A robot's hinged lid carries its range sensor and, pressed anywhere on its rear roof, works the stop switch. Datum: floor under the axle; x left, y rear, z up, mm.

- Hinge: 4 mm tube at y −80.8, z 25.1, turning in a lug of |x| ≤ 17.7. An M3×50 screw enters from the left, head at x 24.7, and clamps the tube.
- Sensor: back at y −51.6, M3 holes at x ±18.5, z 45.8; body 29.5 × 13, facing forward, plug below, lead to be tied.
- Switch plunger at (0,−8): top z 24.6 at rest, under a 3 mm rubber bumper. It makes after 1.1 more and reaches its end after 1.9.
- Landing ledges: z 28.1, y −8 to −4.8, from |x| 25 outward. 
- Lift stop: screw head at z 40, on a 4.5 mm sleeve at (18.6,8.5).
- Beneath: battery to z 35.4, inertial board to z 24.2, its pins to z 25.4. Tyres from |x| 40.
- Slap: 100 N down, mid-width, y −11.
- One needed.

A finger may land anywhere on the rear roof, so the roof is one stiff shell, 66.8 mm wide, with a 3.6 mm top and 3 mm skirts. It is PETG, printed on its left side. The layers then run along the arms and round the knuckles, which carry the hinge.

A deep beam closes the rear. Its underside at z 30.8 lands on the ledges after 2.7 mm, which gives 2.6 mm at the switch, and a post under it holds the bumper. The plunger ends 0.7 mm sooner, and the rubber takes up the rest. In a slap the beam spans 50 mm. A strip of 3.3 × 16.5 mm alone sees 100 × 50 / 4 / 150 = 8 MPa. That pulls across the layers, the price of this print direction.

The knuckles start 0.5 mm outside the lug. The left one lets the tube through; the right one holds the insert on which the tube ends, so the screw clamps only metal.

Two bosses carry the sensor over a window for its plug. An eye in the nose takes a cable tie. A 3 mm thick tongue reaches back under the lift stop.

The part in CadQuery (millimetres):

```python
"""Deck."""

from math import cos, radians, sin, tan
import cadquery as cq

SIDES = (-1, 1)  # right, left
INSERT_D, INSERT_L = 4.0, 4.0  # seat of an M3 heat-set insert
BOARD_TOP = 12.0
RANGER_Y, RANGER_Z = -51.6, 45.8  # back face, height of the lenses
EAR_X = 18.5
EAR_R = 3.75
PIVOT_Y, PIVOT_Z = -80.8, 25.1
KNUCKLE_R, KNUCKLE_IN, KNUCKLE_OUT = 3.7, 18.2, 24.4
KNUCKLE_BORE = 4.1
PIVOT_SINK = 0.5
LEAD_IN = 0.4
TUBE_FROM = -KNUCKLE_OUT + PIVOT_SINK + INSERT_L
ARM_CLEAR = 1.0  # of the right arm over the inertial board's corner
DECK_W, TAPER_FROM, TAPER_TO = 66.8, -47.4, -75.3
DECK_REAR, DECK_TOP, REAR_BULGE, REAR_LEAN = -9.7, 47.9, 1.8, 10.0
ROOF_FALL, BROW_Y, BROW_R, NOSE_FALL = 4.0, -49.2, 25.0, 30.0
BROW_Z = DECK_TOP + (BROW_Y - DECK_REAR) * tan(radians(ROOF_FALL))
SKIRT = [(-24.1, 41.9), (-49.9, 40.0), (-74.3, 27.4)]  # lower edge of the side
SKIRT_W, ROOF_T = 3.0, 3.6
BEAM_Y, BEAM_Z = -11.2, 30.8
SLOT_Y, LIP_T = -77.0, 1.2
WINDOW = [(15.2, RANGER_Y + 0.2), (15.2, -60.0), (4.1, -70.9)]
BOSS_R, BOSS_FOOT, BOSS_REAR, BOSS_CREST = 4.8, 6.8, -38.4, -47.4
TIE_XY, TIE_TURN, TIE_HOLE = (-20.4, -65.9), 30.0, (6.2, 4.6)
TIE_BAR_W, TIE_BAR_TOP, TIE_BAR_T = 2.4, -1.9, 1.2
POST_W = 6.4
PAD_H = 3.0
TAIL_W, TAIL_T, TAIL_SLOT = 9.4, 3.0, (6.4, 5.4)  # tongue under the lift stop
SCREW_FRONT = -73.8
SCREW_PITCH = 15.2
SCREW_REAR = SCREW_FRONT + SCREW_PITCH
NOTCH_Z = 20.7
HOLDER_SCREWS = [(18.6, 8.5), (27.5, 8.5)]
LIFT_XY, TOWER_TOP, SLEEVE_L = HOLDER_SCREWS[0], 32.0, 8.0  # lift stop: a screw's head over the deck's tongue
TAIL_TOP = TOWER_TOP + SLEEVE_L
SWITCH_XY = (0, -8.0)
SWITCH_H = 13.0
SWITCH_PRELOAD = 0.4
PLUNGER_TOP = BOARD_TOP + SWITCH_H - SWITCH_PRELOAD
POST_END = PLUNGER_TOP + PAD_H
MODULE_T = 1.6
IMU_L = 20.4
IMU_XY = (-27.6, (SCREW_FRONT + SCREW_REAR) / 2)
IMU_Z = 22.6  # underside of the inertial board


def both_sides(half):
    """An outline from its left half."""
    return half + [(-x, y) for x, y in reversed(half)]


def nose_z(y):
    """Height of the deck's sloping front."""
    return BROW_Z + (y - BROW_Y) * tan(radians(NOSE_FALL))


def corners_at(points):
    """A filter for the edges whose middles lie at the given points."""
    return lambda e: any((e.Center() - cq.Vector(*p)).Length < 0.01 for p in points)


def rounded(width, height, radius):
    """A rectangle with rounded corners."""
    return cq.Sketch().rect(width, height).vertices().fillet(radius)


def lead_in(place, into, radius, size):
    """A cone that widens the mouth of a bore."""
    return cq.Solid.makeCone(radius + size, radius, size, cq.Vector(*place), cq.Vector(*into))


over, nose_end = 8.0, PIVOT_Y + 1
roof_end = (DECK_REAR + over, DECK_TOP + over * tan(radians(ROOF_FALL)))
lean = tan(radians(REAR_LEAN))

# Side profile: roof, brow, nose and knuckle, and the beam under the rear edge
deck = (
    cq.Workplane("YZ")
    .polyline([roof_end, (BROW_Y, BROW_Z), (nose_end, nose_z(nose_end)), (PIVOT_Y, PIVOT_Z), (PIVOT_Y + KNUCKLE_R - 0.5, PIVOT_Z),
               *reversed(SKIRT), (BEAM_Y, BEAM_Z), (roof_end[0], BEAM_Z)])
    .close()
    .extrude(DECK_W / 2, both=True)
    .edges().filter(corners_at([(0, BROW_Y, BROW_Z), (0, *SKIRT[1])]))
    .fillet(BROW_R)
)
knuckle = cq.Workplane("YZ").center(PIVOT_Y, PIVOT_Z).circle(KNUCKLE_R).extrude(DECK_W / 2, both=True)
deck = (
    deck.union(knuckle)
    .edges(cq.selectors.NearestToPointSelector((0, PIVOT_Y + 2.1, PIVOT_Z + 3)))
    .fillet(1)
)
arm_room = (
    cq.Workplane("YZ")
    .center(IMU_XY[1], IMU_Z + MODULE_T + ARM_CLEAR - over / 2)
    .placeSketch(rounded(IMU_L + 2 * ARM_CLEAR, over, ARM_CLEAR))
    .extrude(DECK_W / 2, both=True)
)
deck = deck.cut(arm_room)

# Plan: it narrows to the knuckles
plan = (
    cq.Workplane("XY")
    .polyline(both_sides([(KNUCKLE_OUT, PIVOT_Y - over), (KNUCKLE_OUT, TAPER_TO), (DECK_W / 2, TAPER_FROM), (DECK_W / 2, over)]))
    .close()
    .extrude(2 * DECK_TOP)
    .edges().filter(corners_at([(s * DECK_W / 2, TAPER_FROM, DECK_TOP) for s in SIDES]))
    .fillet(BROW_R)
    .edges().filter(corners_at([(s * KNUCKLE_OUT, TAPER_TO, DECK_TOP) for s in SIDES]))
    .fillet(6)
)
deck = deck.intersect(plan)

# Rear face, bowed and leaning
x, y = DECK_W / 2 + 1, DECK_REAR - 2 * lean
behind = (
    cq.Workplane("XY", origin=(0, 0, DECK_TOP + 2))
    .moveTo(-x, y)
    .threePointArc((0, y + REAR_BULGE), (x, y))
    .lineTo(x, over)
    .lineTo(-x, over)
    .close()
    .val()
)
deck = deck.cut(cq.Solid.extrudeLinear(behind, [], cq.Vector(0, lean, -1) * DECK_TOP))
deck = deck.faces().filter(lambda f: f.normalAt().z > 0.8).edges("not |X").chamfer(0.5)

# Hollow under the roof, between the skirts
hollow_l = SKIRT[0][0] - BROW_Y - 4.5
under_roof = cq.Plane(
    origin=(0, BROW_Y, BROW_Z - ROOF_T),
    xDir=(1, 0, 0),
    normal=(0, -sin(radians(ROOF_FALL)), cos(radians(ROOF_FALL))),
)
hollow = (
    cq.Workplane(under_roof)
    .center(0, 3.5 + hollow_l / 2)
    .placeSketch(rounded(DECK_W - 2 * SKIRT_W, hollow_l, 2))
    .extrude(-over)
)
deck = deck.cut(hollow)

# Bosses for the range sensor's ears
ranger = cq.Workplane("XZ", origin=(0, RANGER_Y, RANGER_Z))
shoulder = (BOSS_R * cos(radians(23)), BOSS_R * sin(radians(23)))
crest = (BOSS_CREST, RANGER_Z + BOSS_R + 0.3)
ramp = (
    cq.Workplane("YZ")
    .polyline([(RANGER_Y, RANGER_Z - 2.6), (BOSS_REAR, RANGER_Z - 2.2), (BOSS_REAR, RANGER_Z - 0.6), crest, (RANGER_Y, crest[1])])
    .close()
    .extrude(DECK_W / 2, both=True)
)
boss = (
    ranger.moveTo(-BOSS_FOOT, -2.6)
    .lineTo(BOSS_FOOT, -2.6)
    .lineTo(*shoulder)
    .threePointArc((0, BOSS_R), (-shoulder[0], shoulder[1]))
    .close()
    .extrude(RANGER_Y - BOSS_REAR)
    .intersect(ramp)
)
for s in SIDES:
    deck = deck.union(boss.translate((s * EAR_X, 0, 0)))
right_foot, left_foot = [
    cq.selectors.BoxSelector(
        (s * EAR_X - over, RANGER_Y - 1, RANGER_Z - 3),
        (s * EAR_X + over, BOSS_REAR, RANGER_Z + 0.5),
        boundingbox=True,
    )
    for s in SIDES
]
deck = deck.edges(right_foot + left_foot).fillet(1)
ear_room = (
    cq.Workplane("XZ", origin=(0, RANGER_Y, RANGER_Z))
    .slot2D(2 * EAR_X + 2 * EAR_R + 0.6, 2 * EAR_R + 0.6)
    .extrude(over)
)
deck = deck.cut(ear_room)

# Window for the sensor and its plug, and the slot between the knuckles
window = cq.Workplane("XY").polyline(both_sides(WINDOW[::-1])).close().extrude(2 * DECK_TOP)
slot = (
    cq.Workplane("XY")
    .center(0, SLOT_Y - over)
    .placeSketch(rounded(2 * KNUCKLE_IN, 2 * over, 0.8))
    .extrude(2 * DECK_TOP)
)
deck = deck.cut(window).cut(slot)

# Seats for heat-set inserts, with a lead-in
for s in SIDES:
    seat = cq.Workplane("XZ", origin=(s * EAR_X, RANGER_Y, RANGER_Z)).circle(INSERT_D / 2).extrude(-(INSERT_L + 1.5))
    deck = deck.cut(seat).cut(lead_in((s * EAR_X, RANGER_Y, RANGER_Z), (0, 1, 0), INSERT_D / 2, 0.3))

# The nose thins to a lip at the slot
lip = (SLOT_Y, nose_z(SLOT_Y) - LIP_T)
under_lip = (
    cq.Workplane("YZ")
    .polyline([lip, (lip[0] + over, lip[1] + 1), (lip[0] + over, NOTCH_Z), (lip[0], NOTCH_Z)])
    .close()
    .extrude(KNUCKLE_IN - 0.8, both=True)
)
deck = deck.cut(under_lip)

# Eye for the cable tie, with a bar across its bottom
tie_at = cq.Plane(
    origin=(*TIE_XY, nose_z(TIE_XY[1])),
    xDir=(1, 0, 0),
    normal=(0, -sin(radians(NOSE_FALL)), cos(radians(NOSE_FALL))),
).rotated((0, 0, TIE_TURN))
eye = cq.Workplane(tie_at).placeSketch(rounded(*TIE_HOLE, 0.8)).extrude(over, both=True)
bar = cq.Workplane(tie_at).workplane(offset=TIE_BAR_TOP).rect(TIE_BAR_W, TIE_HOLE[1] + 1).extrude(-TIE_BAR_T)
deck = deck.cut(eye).union(bar)

# Pivot bores: the tube passes the left knuckle and ends on the insert in the right one
tube = cq.Workplane("YZ", origin=(TUBE_FROM, PIVOT_Y, PIVOT_Z)).circle(KNUCKLE_BORE / 2).extrude(DECK_W)
deck = deck.cut(tube)
for x in (KNUCKLE_OUT, -KNUCKLE_IN):
    deck = deck.cut(lead_in((x, PIVOT_Y, PIVOT_Z), (-1, 0, 0), KNUCKLE_BORE / 2, LEAD_IN))
pivot_insert = (-KNUCKLE_OUT + PIVOT_SINK, PIVOT_Y, PIVOT_Z)
deck = deck.cut(cq.Workplane("YZ", origin=pivot_insert).circle(INSERT_D / 2).extrude(INSERT_L))
deck = deck.cut(cq.Workplane("YZ", origin=pivot_insert).circle(INSERT_D / 2 + 0.4).extrude(-1))

# Post that works the stop switch
post = (
    cq.Workplane("XY", origin=(*SWITCH_XY, POST_END))
    .placeSketch(
        rounded(POST_W, POST_W - 0.4, 0.8),
        rounded(2 * POST_W, POST_W - 0.4, 0.8).moved(cq.Location(cq.Vector(0, 0, BEAM_Z - POST_END))),
    )
    .loft()
)
deck = deck.union(post)

# Tongue that the lift stop holds down
tongue = (
    cq.Workplane("XY", origin=(*LIFT_XY, TAIL_TOP))
    .moveTo(-TAIL_W / 2, DECK_REAR - LIFT_XY[1])
    .lineTo(-TAIL_W / 2, 0)
    .threePointArc((0, TAIL_W / 2), (TAIL_W / 2, 0))
    .lineTo(TAIL_W / 2, DECK_REAR - LIFT_XY[1])
    .close()
    .moveTo(0, 0)
    .slot2D(*TAIL_SLOT, 90)
    .extrude(-TAIL_T)
)
gusset = (
    cq.Workplane("YZ", origin=(LIFT_XY[0], 0, 0))
    .polyline([(DECK_REAR, TAIL_TOP), (LIFT_XY[1] - TAIL_W / 2, TAIL_TOP), (DECK_REAR, TAIL_TOP + 5)])
    .close()
    .extrude(TAIL_W / 2, both=True)
)
deck = deck.union(tongue).union(gusset)

result = deck
```
